The first link of a SCARA robot, 200 a year with little money for tooling, rests on the shoulder reducer's output (135 mm spigot, eight M12 on 100 mm) and carries the elbow reducer's output, which faces down 600 mm away and 83 mm higher (105 mm spigot, six M10 on 76 mm); their cases are 160 and 145 mm across. Heights count from the shoulder's output face: the base's flange lies at −23, with end posts at 122 mm radius that rise to +1, and the next arm's cover passes at +127, with screw heads that hang to +124.8 from 116 mm off the elbow's axis outward. The payload puts 490 N and 294 N m on the elbow end, the root sees 1360 N m of bending and 520 N m of torque, both output screws must be reached from outside, and the link needs end posts of its own and lifting points. A 6 mm pin sets and locks each joint: the shoulder's comes up through the base's flange at 127 mm radius, 15° off the link's axis, and the elbow's goes up through the link into the next arm, folded to −150°, 151 mm from the elbow's axis. Each reducer is greased through the middle of its output.

Stiffness and low mass ask for a closed box, and few pieces with cheap tooling ask for a sand casting, here A356 in T6 temper round one core.

The beam is 139 mm deep and 150 wide, with 11 mm decks and side walls of 12.5 mm above the parting line and 9 below. Its second moment is about 15 million mm⁴, so the payload lowers the elbow by some 0.08 mm. Two ribs, 9 mm thick, keep the box square in torsion.

Each reducer sits in a drafted well, 168 and 152 mm wide. Opposite each well an opening, 150 and 116 mm wide, lets in the socket for the output screws and also supports the core. The shoulder's opening faces up and the elbow's down, so the core's weight, and its lift in the metal, also need chaplets: under the core beside the shoulder, and over it beside the elbow.

A ring-shaped groove under the shoulder passes 5 mm above the base's posts and carries the arm's own post. Thickened places in the top deck take two M10 posts and two M12 eye bolts.

The elbow's seat is cut with the upper rims, on which the arm then lies for the shoulder's seat. That keeps both axes parallel.

CAD program (CadQuery, mm):

```python
"""Inner arm; z = 0 is the parting line, 45 above the shoulder's output face, and x = 0 the shoulder's axis."""

import math
import cadquery as cq


class Cycloid:
    def __init__(self, high, output, out_pcd, out_m, out_count, motor):
        self.high, self.output, self.motor = high, output, motor
        self.out_pcd, self.out_m, self.out_count = out_pcd, out_m, out_count


class Stop:
    def __init__(self, m, core, spigot):  # screw, post, and how deep the post stands in its casting
        self.m, self.core, self.spigot = m, core, spigot


LINK = 600
INNER_Z, OUTER_Z = 458, 542  # the inner arm's parting line and the outer arm's underside
ELBOW_ORIGIN, ORIGIN_PIN, PIN_WAY = -150, 6, 8  # a pin through both links sets the shoulder at 0 and the elbow here, and locks them for carriage
PIN_SLOT, SLOT_DEEP = 9, (8, 6)  # each pin ends in a slot that points at its joint, so that it sets the angle only; in the inner and the outer arm
CLEAR = {3: 3.4, 4: 4.5, 5: 5.5, 6: 6.6, 8: 9, 10: 11, 12: 13.5}
LEAD_IN = 0.5
STOCK = 2.5
SHOULDER_GEAR = Cycloid(56, 135, 100, 12, 8, 41)
ELBOW_GEAR = Cycloid(46, 105, 76, 10, 6, 43)
OUTPUT_PILOT = 3
OUTPUT_PLAY = 0.1  # in the inner arm's milled seats, since the spigots are bought; the screws clamp, and the origins are set afterwards
LEDGE_Z = 316
SHOULDER_STOP = Stop(12, 18, 6)
ELBOW_STOP = Stop(10, 16, 5)
STOP_R = 122
ORIGIN_R, ORIGIN_ANGLE = 127, 15  # the shoulder's pin, put in from under the flange
SHOULDER_R, ELBOW_R, HALF, BLEND, STEP, EDGE_R = 108, 90, 75, 40, 3.5, 4
BEAM_Z, SHOULDER_Z, ELBOW_Z, UPPER_DRAFT, LOWER_DRAFT, BAND = (-62, 77), (-64, 80), (-68, 80), 2.5, 3.5, 2.5
INNER_WALL, INNER_DECK, RIBS, RIB_T, RIB_H = 12.5, 11, (250, 418), 9, 14
SHOULDER_WELL, ELBOW_WELL, WELL_DRAFT, OUTPUT_FLOOR = 168, 152, 2, 22
GREASE_M, GREASE_BOSS, DIMPLE = 10, 20, 5
SHOULDER_SEAT = LEDGE_Z + SHOULDER_GEAR.motor + SHOULDER_GEAR.high - INNER_Z
ELBOW_SEAT = OUTER_Z - ELBOW_GEAR.high - INNER_Z
SHOULDER_MOUTH, ELBOW_MOUTH, CAP_RIM, CAP_T, CAP_SCREWS = 150, 116, 15, 4, 6
GROOVE_R, GROOVE_Z = (107, 137), -39
ELBOW_STOPS = [(403, -18), (403, 18)]  # side by side; a flank of the outer arm meets the nearer one at 151 degrees, either way
EYES, EYE_M = [(130, -48), (285, -48)], 12  # for eye bolts: with the elbow pinned, the robot's centre of mass lies between them
INNER_BOSS, INNER_BOSS_H = 32, 11  # inside, behind the stops and the eyes
ELBOW_PIN = (140, -57)
AXIS = [(0, 0)]


def tan(angle):
    return math.tan(math.radians(angle))


def polar(r, angle):
    return r * math.cos(math.radians(angle)), r * math.sin(math.radians(angle))


def bolt_circle(pcd, count, start=0, x=0):
    return shifted([polar(pcd / 2, start + 360 * k / count) for k in range(count)], x)


def corners(length, width, x=0, y=0):
    return [(x + i * length / 2, y + j * width / 2) for i, j in ((1, 1), (-1, 1), (-1, -1), (1, -1))]


def shifted(points, dx, dy=0):
    return [(x + dx, y + dy) for x, y in points]


def output_circle(gear, x=0):
    return bolt_circle(gear.out_pcd, gear.out_count, 0, x)


def head_seat(gear):
    return gear.out_pcd + 2 * gear.out_m + 2


def cap_circle(mouth, x=0):
    return bolt_circle(mouth + CAP_RIM, CAP_SCREWS, 30, x)


def cap_recess(mouth):
    return mouth + 2 * CAP_RIM + 1


SHOULDER_PIN = polar(ORIGIN_R, ORIGIN_ANGLE)
INNER_PIN = (cq.Location((LINK, 0, 0), (0, 0, 1), ELBOW_ORIGIN) * cq.Location((*ELBOW_PIN, 0))).toTuple()[0][:2]


def turned(points):
    """Revolves a half section of (radius, z) about z."""
    return cq.Workplane("XZ").polyline(points).close().revolve(360, (0, 0, 0), (0, 1, 0))


def boss(d, z0, z1, points=AXIS):
    return cq.Workplane("XY", origin=(0, 0, z0)).pushPoints(points).circle(d / 2).extrude(z1 - z0)


def drilled(points, z, d, deep, way=1):
    """Cutters for round holes in a face at z that looks up (way 1) or down (way -1)."""
    return boss(d, z + way, z - way * deep, points)


def seat(x, z, d, deep, way=1, lead=LEAD_IN):
    """A bore that fits, with its lead-in."""
    section = [(0, z), (d / 2 + lead, z), (d / 2, z - way * lead), (d / 2, z - way * deep), (0, z - way * deep)]
    return turned(section).translate((x, 0, 0))


def inner_plan(inset, z=0):
    half, blend = HALF - inset, BLEND + inset
    shoulder, elbow = SHOULDER_R - 0.5 - inset, ELBOW_R - 0.5 - inset
    a = math.degrees(math.asin((half + blend) / (shoulder + blend)))
    b = math.degrees(math.asin((half + blend) / (elbow + blend)))
    # ends of the straight flanks, and where the blends meet the two round ends
    x0, x1 = polar(shoulder + blend, a)[0], LINK - polar(elbow + blend, b)[0]
    sx, sy = polar(shoulder, a)
    ex, ey = LINK - polar(elbow, b)[0], polar(elbow, b)[1]
    return (
        cq.Workplane("XY", origin=(0, 0, z))
        .moveTo(x0, -half)
        .lineTo(x1, -half)
        .tangentArcPoint((ex, -ey), relative=False)
        .threePointArc((LINK + elbow, 0), (ex, ey))
        .tangentArcPoint((x1, half), relative=False)
        .lineTo(x0, half)
        .tangentArcPoint((sx, sy), relative=False)
        .threePointArc((-shoulder, 0), (sx, -sy))
        .tangentArcPoint((x0, -half), relative=False)
        .close()
    )


def drafted(inset, start, z, draft, radius):
    """The plan drawn out from start to z, with its far edges rounded."""
    body = inner_plan(inset, start).extrude(z - start, taper=draft)
    return body.faces(">Z" if z > start else "<Z").edges().fillet(radius)


def joint_boss(r, z0, z1, well, floor):
    """A boss with the step of the parting line."""
    low, high, way = r - STEP + z0 * tan(LOWER_DRAFT), r - (z1 - BAND) * tan(UPPER_DRAFT), math.copysign(1, floor)
    mouth = (z1 if way > 0 else z0) + way
    body = (
        turned([(0, z0), (low, z0), (r - STEP, 0), (r, 0), (r, BAND), (high, z1), (0, z1)])
        .edges("<Z or >Z")
        .fillet(EDGE_R)
    )
    hollow = (
        turned([(0, floor - way * DIMPLE), (GREASE_BOSS / 2 + 1, floor - way * DIMPLE), (GREASE_BOSS / 2 + 6, floor), (well / 2, floor), (well / 2 + abs(mouth - floor) * tan(WELL_DRAFT), mouth), (0, mouth)])
        .edges(cq.selectors.RadiusNthSelector(-2))  # the rim of the floor
        .fillet(3)
    )
    return body, hollow


def inner_arm_skin():
    shoulder = joint_boss(SHOULDER_R, *SHOULDER_Z, SHOULDER_WELL, SHOULDER_SEAT - OUTPUT_PILOT)
    elbow = joint_boss(ELBOW_R, *ELBOW_Z, ELBOW_WELL, ELBOW_SEAT + OUTPUT_PILOT)
    skin = inner_plan(0).extrude(BAND)  # the straight band over the parting line
    for inset, start, z, draft in ((0, BAND, BEAM_Z[1], UPPER_DRAFT), (STEP, 0, BEAM_Z[0], LOWER_DRAFT)):
        skin = skin.union(drafted(inset, start, z, draft, EDGE_R))
    for x, (body, well) in ((0, shoulder), (LINK, elbow)):
        skin = skin.union(body.translate((x, 0, 0))).cut(well.translate((x, 0, 0)))
    return skin


def inner_arm_room(reach=5):
    """The core; it runs out by reach over the shoulder and under the elbow."""
    z0, z1 = BEAM_Z[0] + INNER_DECK, BEAM_Z[1] - INNER_DECK
    shoulder_floor, elbow_floor = SHOULDER_SEAT + OUTPUT_FLOOR + STOCK, ELBOW_SEAT - OUTPUT_FLOOR - STOCK
    room = drafted(INNER_WALL, 0, z1, UPPER_DRAFT, 6).union(drafted(INNER_WALL, 0, z0, LOWER_DRAFT, 6))
    r = GROOVE_R[1] + 8
    room = room.cut(turned([(0, z0 - 1), (r + 14, z0 - 1), (r, shoulder_floor), (0, shoulder_floor)]))
    room = room.cut(boss(ELBOW_WELL + 2 * INNER_WALL, elbow_floor, z1 + 1, [(LINK, 0)]))
    window = (
        cq.Workplane("XY")
        .box(RIB_T, 2 * (HALF - INNER_WALL - RIB_H), z1 - z0 - 2 * RIB_H)
        .edges("|X")
        .fillet(20)
        .translate((0, 0, (z0 + z1) / 2))
    )
    rib = cq.Workplane("XY").box(RIB_T, 2 * HALF, 2 * HALF).cut(window)
    for x in RIBS:
        room = room.cut(rib.translate((x, 0, 0)))
    x, y = ELBOW_STOPS[1]
    stop_block = (
        cq.Workplane("XY", origin=(x, 0, z1 - INNER_BOSS_H))
        .box(INNER_BOSS, 2 * y + INNER_BOSS, INNER_BOSS_H + 1, centered=(True, True, False))
        .edges("|Z")
        .fillet(10)
    )
    return (
        room.cut(stop_block)
        .cut(boss(INNER_BOSS, z1 - INNER_BOSS_H, z1 + 1, EYES))
        .cut(boss(INNER_BOSS, shoulder_floor - 1, shoulder_floor + INNER_BOSS_H, [(STOP_R, 0)]))
        .union(boss(SHOULDER_MOUTH, z1 - 10, SHOULDER_Z[1] + reach))
        .union(boss(ELBOW_MOUTH, ELBOW_Z[0] - reach, z0 + 10, [(LINK, 0)]))
    )


INNER_THREAD = 32  # through a wall and its boss

arm = inner_arm_skin().cut(inner_arm_room())
for gear, x, mouth, face, seat_z, way in ((SHOULDER_GEAR, 0, SHOULDER_MOUTH, SHOULDER_Z[1], SHOULDER_SEAT, 1), (ELBOW_GEAR, LINK, ELBOW_MOUTH, ELBOW_Z[0], ELBOW_SEAT, -1)):
    centre, floor = [(x, 0)], seat_z + way * OUTPUT_FLOOR
    arm = arm.cut(seat(x, seat_z - way * OUTPUT_PILOT, gear.output + OUTPUT_PLAY, OUTPUT_PILOT, -way))
    head_ring = (  # seat of the screw heads
        cq.Workplane("XY", origin=(x, 0, floor))
        .circle(head_seat(gear) / 2)
        .circle(GREASE_BOSS / 2)
        .extrude(way * 2 * STOCK)
    )
    arm = (
        arm.cut(head_ring)
        .cut(boss(CLEAR[gear.out_m], seat_z, floor, output_circle(gear, x)))
        .cut(boss(GREASE_M, seat_z, floor + way * STOCK, centre))  # grease port, M10 x 1
        .cut(boss(cap_recess(mouth), face - way * CAP_T, face + way, centre))
        .cut(drilled(cap_circle(mouth, x), face - way * CAP_T, 4, 14, way))
    )
arm = arm.cut(turned(corners(GROOVE_R[1] - GROOVE_R[0], 40, sum(GROOVE_R) / 2, GROOVE_Z - 20)))  # the stop posts pass here
for points, z, way, stop in (([(STOP_R, 0)], GROOVE_Z, -1, SHOULDER_STOP), (ELBOW_STOPS, BEAM_Z[1], 1, ELBOW_STOP)):
    arm = arm.cut(drilled(points, z, stop.m, INNER_THREAD, way))
    arm = arm.cut(drilled(points, z, stop.core, stop.spigot + 0.5, way))
arm = arm.cut(drilled(EYES, BEAM_Z[1], EYE_M, INNER_THREAD))
pin_slot = (
    cq.Workplane("XY", origin=(0, 0, GROOVE_Z))
    .pushPoints([SHOULDER_PIN])
    .slot2D(PIN_SLOT, ORIGIN_PIN, ORIGIN_ANGLE)
    .extrude(SLOT_DEEP[0])
)
arm = arm.cut(pin_slot)
arm = arm.cut(boss(ORIGIN_PIN, 0, BEAM_Z[1], [INNER_PIN]))
arm = arm.cut(boss(PIN_WAY, BEAM_Z[0], 0, [INNER_PIN]))  # also the drain

result = arm
```
